- Job: keep the inner races of two 608 bearings apart on a turning 8 mm shaft, so that the end nuts clamp wheels, races and spacer into one stack.
- The inner races face each other 6 mm apart. Each is 12.5 mm outside.
- The outer races begin at 13 mm diameter and stand still, as does a ring between them with a 16 mm bore, 6 mm long, which keeps them apart. Neither may be touched.
- Clamp force: up to 1,250 N.
- Speed: about 760 rpm.
- Grease and a little dust are present.
- 40 a year.

Only the inner races may be touched, so the outside must stay under 12.5 mm; 11 mm leaves 0.75 mm of margin at the race edge and 2.5 mm to the still ring around it. The bore is 8.2 mm, which slides over the shaft without needing a fit.

The length is the one size that matters. At 6 mm it matches the still ring between the outer races. If it were shorter than that ring, tightening the nuts would load the balls sideways, so I measure the two together and face the spacer to the ring's length, or up to 0.02 mm over, never under.

The ring left between bore and outside has an area of 42 mm². Under 1,250 N it sees 30 MPa, so strength is no concern. I turn it from stainless bar, which needs no coating that could wear off and change the length. The outer edges are broken by 0.2 mm so that no burr sits against a race.

The model, in build123d:

```python
"""Bearing spacer."""

from build123d import *

BEARING_BORE = 8
BEARING_W = 7
HEAD_W = 20
BEARING_GAP, BEARING_SPACER_D = HEAD_W - 2 * BEARING_W, 11
BEARING_SPACER = (BEARING_SPACER_D, BEARING_BORE + 0.2, BEARING_GAP, 0.2)
STANDING = (Align.CENTER, Align.CENTER, Align.MIN)


def tube(outside, bore, length, edge):
    """A turned sleeve that stands on z = 0, with its outer edges broken."""
    with BuildPart() as sleeve:
        Cylinder(outside / 2, length, align=STANDING)
        chamfer(sleeve.edges().filter_by(GeomType.CIRCLE), edge)
        Hole(bore / 2)
    return sleeve.part


result = tube(*BEARING_SPACER)
```
